A police robot carries a phone in a drawer, for speech with people inside a building. We need what holds the phone in the drawer: 40 a year, plus variants when teams change phones.

The drawer's tray is 85 wide, 170 long and 11.3 deep inside. Count from the tray's floor and its front wall. With the drawer shut, a soft pad lies 1 mm above the tray's rim. The present phone is 147 x 72 x 8 mm and weighs 0.25 kg. It must not rattle, must survive a 1.5 m drop of the robot either way up, and must come out by hand.

Sound passes through two slots in the front wall, each 21 wide and 6 high, centred 21.5 either side of the middle and 4.3 above the floor. Keep a path open from them to the phone's end.

The phone needs a soft grip on all sides, and the shape changes with each phone. Foam routed from sheet gives both, since a new phone needs only a new cutting path.

The block fills the tray, 85 x 170 mm, and is 11 mm thick, just below the rim. The nest is 71 x 146 mm, 1 mm smaller than the phone each way, so the foam squeezes it and holds it when the robot lies on its back. In a drop that way up, the pad above catches it. It is 8 mm deep, which brings the phone flush with the top, and leaves a 3 mm floor as a cushion. The walls are 7 mm at the sides and 12 mm at the ends.

Two ways, 21 mm wide, run from the front edge into the nest at the slots. They keep the nest's floor level, so the cushion under the phone stays whole, and the upper 4.3 mm of each slot stays open.

The model, in build123d:

```python
"""Phone liner. x = 0 is the tray's middle; the inside of its front wall is at y = 4, and its floor at z = 17.7."""

from build123d import *

FOAM_R = 4.5  # routed inside corners
RUN_OUT = 6  # an open pocket runs this far past the edge
DRAWER_Y0 = 1
DRAWER_FRONT = 3
PHONE_W, PHONE_L = 85, 170
NEST, LINER_T, LINER_FLOOR = (71, 146), 11, 3  # the liner is cut 1 smaller than the phone, here one of 72 x 147
DRAWER_Z0 = 16.5
DRAWER_FLOOR = 1.2
SOUND_X = 21.5
SOUND_W = 21
UP = (Align.CENTER, Align.CENTER, Align.MIN)


def block(x0, x1, y0, y1, z0, z1):
    """A box between limits, to add to or take from the part being built."""
    return Solid.make_box(x1 - x0, y1 - y0, z1 - z0, Plane((x0, y0, z0)))


def pair(x0, x1, *rest):
    """A pocket and its mirror image."""
    return [(x0, x1, *rest), (-x1, -x0, *rest)]


TRAY_Y, TRAY_Z = DRAWER_Y0 + DRAWER_FRONT, DRAWER_Z0 + DRAWER_FLOOR
LINER = {
    "blank": (-PHONE_W / 2, PHONE_W / 2, TRAY_Y, TRAY_Y + PHONE_L, TRAY_Z, TRAY_Z + LINER_T),
    "pockets": {
        "nest for the phone": [(-NEST[0] / 2, NEST[0] / 2, TRAY_Y + (PHONE_L - NEST[1]) / 2, TRAY_Y + (PHONE_L + NEST[1]) / 2, TRAY_Z + LINER_FLOOR)],
        "sound ways": pair(SOUND_X - SOUND_W / 2, SOUND_X + SOUND_W / 2, TRAY_Y - RUN_OUT, TRAY_Y + (PHONE_L - NEST[1]) / 2 + RUN_OUT, TRAY_Z + LINER_FLOOR)}}
layer = LINER

bottom, top = layer["blank"][4:]
with BuildPart() as foam:
    add(block(*layer["blank"]))
    for side, face in (("pockets", top), ("underside", bottom)):
        for x0, x1, y0, y1, floor in sum(layer.get(side, {}).values(), []):
            with BuildSketch(Plane.XY.offset(face)) as pocket:
                with Locations(((x0 + x1) / 2, (y0 + y1) / 2)):
                    RectangleRounded(x1 - x0, y1 - y0, FOAM_R)
            extrude(pocket.sketch, amount=floor - face, mode=Mode.SUBTRACT)
    for x, y, d, floor in sum(layer.get("holes", {}).values(), []):
        with Locations((x, y, floor)):
            Cylinder(d / 2, top - floor, align=UP, mode=Mode.SUBTRACT)

result = foam.part
```
